In a quadcopter's outrunner, this part joins the magnet ring to the shaft and carries the propeller. Heights are from the motor's mounting face. The steel ring is 27.9 mm outside and 25.2 mm inside, from z = 5.6 to 14.6 mm. Inside it sit fourteen magnets, each a 20 degree arc of 11.2 mm inner radius, with their tops at z = 13. The shaft's seat, 5.03 mm in diameter, runs from a collar at z = 16.8 to the propeller's seat at 20.3; the propeller's hub is 13 mm across. The fixed winding reaches z = 14.1 at up to 9.9 mm radius. It turns a propeller of 14 N thrust at 30,000 rpm with up to 0.19 N m, and must hold the shaft while the propeller's lock nut is turned. Cooling air has to pass through. 8,000 a year, for outdoor use.

At 30,000 rpm the ring and shaft must share one axis. Spigot and shaft bore are therefore turned in one chucking, from 7075-T6 bar.

The 5 mm bore is pressed on the 5.03 mm seat and grips over 3.2 mm past its lead-in, which lets the nut be run on or off without holding the shaft. The spigot is 25.16 mm, with room for adhesive in the ring, and its wall is 0.88 mm.

Fourteen teeth, 1.1 mm wide and 1.2 mm deep, are milled on the spigot's end. They space the magnets, which seat between them at z = 13.

The top is a cone cut into six V-shaped pairs of spokes, about 2 mm deep, so air passes over the winding. The windows stop just under the spokes and leave the thin spigot a whole ring. The cone's inside clears the winding by about 1 mm. A 9.5 mm boss seats the propeller.

CAD program (build123d, mm):

```python
"""Motor bell."""

import math
from build123d import *

COLUMN_H = 15
STATOR_H = 7
STATOR_Z = 6
POLES = 14
BELL_D, RING_WALL, RING_Z, RING_H = 27.9, 1.35, 5.6, 9  # the wall carries half a pole's flux at about 1.6 T
RING_BORE = BELL_D - 2 * RING_WALL
RIM_Z = RING_Z + RING_H
SPIGOT_BORE, SPIGOT_D = 23.4, RING_BORE - 0.04  # room for the flux ring's adhesive
MAGNET_TOP = STATOR_Z + STATOR_H  # the magnets seat on the spigot's end
SPACER_W, SPACER_H = 1.1, 1.2  # teeth on the spigot, which space the magnets within 0.05
RIM_H, RIM_CHAMFER, CROWN_Z = 1.6, 0.9, 19
WINDOW_Z = RIM_Z - 0.1  # the windows end just under the spokes, and leave the spigot whole
SEAT_Z, SEAT_D, SPOKE_PAIRS = 20.3, 9.5, 6
BELL_VEE = [(12.1, 0, 8), (11.2, 4.6, 0.8), (5.7, 0, 0.8)]
BELL_SLOT = [(11.8, 0.75, 0.8), (5.1, 1.9, 0.8)]
SHAFT_D = 5
SHIM_T = 0.2
ORING_GAP = 0.8
COLLAR_Z = COLUMN_H + SHIM_T + ORING_GAP
COLLAR_T = 0.8
LEAD_IN = 0.3


def both(half):
    """The corners of a symmetric outline, from those at +y."""
    return [*half, *[(x, -y, *r) for x, y, *r in half[::-1] if y]]


def outline(corners):
    """A face inside corners (x, y) or (x, y, radius)."""
    spots, edges, ends = [Vector(c[0], c[1]) for c in corners], [], []
    for k, (spot, corner) in enumerate(zip(spots, corners)):
        back, on = (spots[k - 1] - spot).normalized(), (spots[(k + 1) % len(spots)] - spot).normalized()
        half, radius = math.radians(back.get_angle(on)) / 2, corner[2] if len(corner) > 2 else 0
        ends.append((spot + back * radius / math.tan(half), spot + (back + on).normalized() * radius * (1 / math.sin(half) - 1), spot + on * radius / math.tan(half)))
    for k, (start, middle, end) in enumerate(ends):
        assert (start - ends[k - 1][2]).dot(spots[k] - spots[k - 1]) > 0, f"the radius at {corners[k]} is too large"
        edges.append(Edge.make_line(ends[k - 1][2], start))
        if (end - start).length > 1e-6:
            edges.append(Edge.make_three_point_arc(start, middle, end))
    face = Face(Wire(edges))
    return face if face.normal_at().Z > 0 else -face


def turned(profile):
    """The half section (radius, z) of a round piece, to be revolved about Z."""
    return Plane.XZ * outline(profile)


BELL_TOP = [(SEAT_D / 2, SEAT_Z), (SEAT_D / 2, CROWN_Z), (BELL_D / 2 - RIM_CHAMFER - 0.9, RIM_Z + RIM_H), (BELL_D / 2 - RIM_CHAMFER, RIM_Z + RIM_H), (BELL_D / 2, RIM_Z + RIM_H - RIM_CHAMFER)]
BELL_FOOT = MAGNET_TOP - SPACER_H
BELL_SPIGOT = [(BELL_D / 2, RIM_Z), (SPIGOT_D / 2, RIM_Z), (SPIGOT_D / 2, BELL_FOOT + LEAD_IN), (SPIGOT_D / 2 - LEAD_IN, BELL_FOOT)]
BELL_INSIDE = [(SPIGOT_BORE / 2, BELL_FOOT), (SPIGOT_BORE / 2, RIM_Z), (SHAFT_D / 2 + 2.5, COLLAR_Z + COLLAR_T), (SHAFT_D / 2 + LEAD_IN, COLLAR_Z + COLLAR_T), (SHAFT_D / 2, COLLAR_Z + COLLAR_T + LEAD_IN)]

with BuildPart() as bell:
    revolve(turned([(SHAFT_D / 2, SEAT_Z), *BELL_TOP, *BELL_SPIGOT, *BELL_INSIDE]), Axis.Z)
    with BuildSketch(Plane.XY.offset(WINDOW_Z)):
        with PolarLocations(0, SPOKE_PAIRS):
            add(outline(both(BELL_VEE)))
        with PolarLocations(0, SPOKE_PAIRS, 180 / SPOKE_PAIRS):
            add(outline(both(BELL_SLOT)))
    extrude(amount=SEAT_Z, mode=Mode.SUBTRACT)
    with BuildSketch():  # the magnets' places
        Circle(BELL_D / 2)
        with PolarLocations(SPIGOT_BORE / 2, POLES):
            Rectangle(3, SPACER_W, mode=Mode.SUBTRACT)
    extrude(amount=MAGNET_TOP, mode=Mode.SUBTRACT)

result = bell.part
```
